Under each inner motor of a sprayer drone, a cross tube and a boom meet end to end. This part joins them and hangs from the motor's mount. Origin: the tubes' axis (x) below the motor's axis (z).

- Inboard: a 40 mm tube ending 44 mm from the origin. Outboard: a 40 mm spigot from 44 mm, with a shoulder at 84. Each has a 3.1 mm hole 24 mm from its end, to set its angle.
- Above: the mount's face at z = 26, with a gasket set at 0.8 mm; four tapped M4 at radius 39.5, at 45° to the tubes, thread 9.5 mm deep.
- Leads come down from the mount and turn into the boom; spare loops hang here too.
- Below: a nozzle hanger with an M10 stud and a nut 5 mm high.
- Load: 95 N upward on the boom, 800 mm from the origin.
- Hosed daily. 600 a year.

The boom's bending is 95 × 0.716 = 68 N·m at the outer socket's mouth. Both sockets are bored on one axis, so most of it can pass straight into the cross tube.

Each socket is 40 mm deep, 45 mm outside and 40.1 inside. Two slits and four M3 screws make it grip without glue, and an M3 key screw enters the drilled hole. The grip alone doesn't keep the hose's water out: behind the slits only 8 mm of seat, 0.1 mm wider than the tube, lie before the leads. So tube and spigot are bedded in flange sealant, and so is the nozzle hanger round its stud. The weakest section is the open room between them: 95 × 0.8 = 76 N·m over about 2,700 mm³, 28 MPa.

Between the sockets is an open-topped room for the lead loops, with 30 mm passages to both sides. Four bosses in it carry long M4 screws from below up into the mount. The 2.5 mm floor has a 10.2 mm hole for the hanger's stud.

Milling from 6061 keeps bores, top face and screw holes true to each other. The 6.5 mm inside radii suit a 12 mm cutter.

CAD program (CadQuery, mm):

```python
"""Node."""

from math import acos, atan2, cos, hypot, sin
import cadquery as cq

ARM_RISE = 50
TUBE_D = 40
SEAT_D = TUBE_D + 0.1                       # every seat for that tube
SLIT = 1.5
LEAD_IN = 0.5
KEY_AT = 24
KEY_SEAT = 6
CLEAR = {3: 3.4, 4: 4.5, 5: 5.5, 6: 6.6, 10: 10.2, 12: 12.5}      # clearance holes
POT_D, POT_WALL, POT_FLOOR = 88, 2, 2.5
MOUNT_BOTTOM = -24
POT_R = POT_D / 2
POT_FILLET = 6.5
SOCKET_D, SOCKET_END, SLIT_FROM = 45, 84, 52
PAD_Y, EAR_Y, EAR_TOP, EAR_BOTTOM, EAR_SPOT = 29.5, 29, 5, -7, 6
EAR_SCREWS = [(x, y) for x in (60, 76) for y in (-25, 25)]
KEY_X, KEY_Z = POT_R + KEY_AT, SOCKET_D / 2 - 0.5
BOSS_D = 9
BOSS_AT = 39.5
ROOM_D = POT_D - 2 * POT_WALL
NODE_WAY = 30
WAY_FROM = 33
GASKET_SET = 0.8
NODE_BOTTOM, NODE_TOP, NODE_ROOM = -25, ARM_RISE + MOUNT_BOTTOM - GASKET_SET, 39
STUD_D = 10


def pegs(points, z, d, length):
    return cq.Workplane("XY", origin=(0, 0, z)).pushPoints(points).circle(d / 2).extrude(length)


def node_outline():
    """A circle about the origin joined to a flat face at each side, by tangents."""
    angle = atan2(PAD_Y, POT_R) + acos(POT_R / hypot(POT_R, PAD_Y))
    tx, ty = POT_R * cos(angle), POT_R * sin(angle)
    return (
        cq.Workplane("XY", origin=(0, 0, NODE_BOTTOM))
        .moveTo(tx, -ty)
        .lineTo(POT_R, -PAD_Y)
        .lineTo(POT_R, PAD_Y)
        .lineTo(tx, ty)
        .threePointArc((0, POT_R), (-tx, ty))
        .lineTo(-POT_R, PAD_Y)
        .lineTo(-POT_R, -PAD_Y)
        .lineTo(-tx, -ty)
        .threePointArc((0, -POT_R), (tx, -ty))
        .close()
    )


def pot_room(z, height):
    """The round room inside, with bosses blended into its wall."""
    bosses = (
        cq.Workplane("XY", origin=(0, 0, z))
        .polarArray(BOSS_AT, 45, 360, 4)
        .circle(BOSS_D / 2)
        .extrude(height)
    )
    return (
        cq.Workplane("XY", origin=(0, 0, z))
        .circle(ROOM_D / 2)
        .extrude(height)
        .intersect(cq.Workplane("XY").box(2 * NODE_ROOM, POT_D, 2 * POT_D))
        .cut(bosses)
        .edges("|Z")
        .fillet(POT_FILLET)
    )


def tube_socket():
    """A socket for the 40 mm tube, slit on both sides and drawn shut by four M3 screws, with a key screw on top."""
    length = SOCKET_END - POT_R
    ears = (
        cq.Workplane("YZ", origin=(POT_R, 0, 0))
        .center(0, (EAR_TOP + EAR_BOTTOM) / 2)
        .rect(2 * EAR_Y, EAR_TOP - EAR_BOTTOM)
        .extrude(length)
    )
    slit = (
        cq.Workplane("XY")
        .box(SOCKET_END - SLIT_FROM, POT_D, SLIT, centered=(False, True, True))
        .translate((SLIT_FROM, 0, 0))
    )
    return (
        cq.Workplane("YZ", origin=(POT_R, 0, 0))
        .circle(SOCKET_D / 2)
        .extrude(length)
        .union(ears)
        .edges("|X")
        .filter(lambda e: abs(e.Center().y) < SOCKET_D / 2)
        .fillet(POT_FILLET)
        .faces(">X")
        .workplane(origin=(SOCKET_END, 0, 0))
        .hole(SEAT_D)
        .faces(">X")
        .edges("%CIRCLE")
        .filter(lambda e: abs(e.radius() - SEAT_D / 2) < 1e-3)
        .chamfer(LEAD_IN)
        .cut(slit)
        .cut(pegs(EAR_SCREWS, EAR_TOP, EAR_SPOT, SOCKET_D / 2))
        .cut(pegs(EAR_SCREWS, EAR_TOP, CLEAR[3], -EAR_TOP))
        .cut(pegs(EAR_SCREWS, 0, 3, -SOCKET_D / 2))
        .cut(pegs([(KEY_X, 0)], KEY_Z, KEY_SEAT, 1))
        .cut(pegs([(KEY_X, 0)], KEY_Z, 3, -KEY_Z))
    )


floor = NODE_BOTTOM + POT_FLOOR
node = node_outline().extrude(NODE_TOP - NODE_BOTTOM).cut(pot_room(floor, NODE_TOP - floor))

socket = tube_socket()
way = cq.Workplane("YZ", origin=(WAY_FROM, 0, 0)).circle(NODE_WAY / 2).extrude(POT_R - WAY_FROM)
for turn in (0, 180):
    node = node.cut(way.rotate((0, 0, 0), (0, 0, 1), turn))
    node = node.union(socket.rotate((0, 0, 0), (0, 0, 1), turn))

boss_holes = (
    cq.Workplane("XY", origin=(0, 0, NODE_BOTTOM))
    .polarArray(BOSS_AT, 45, 360, 4)
    .circle(CLEAR[4] / 2)
    .extrude(NODE_TOP - NODE_BOTTOM)
)
node = node.cut(boss_holes).cut(pegs([(0, 0)], floor, CLEAR[STUD_D], -POT_FLOOR))

result = node
```
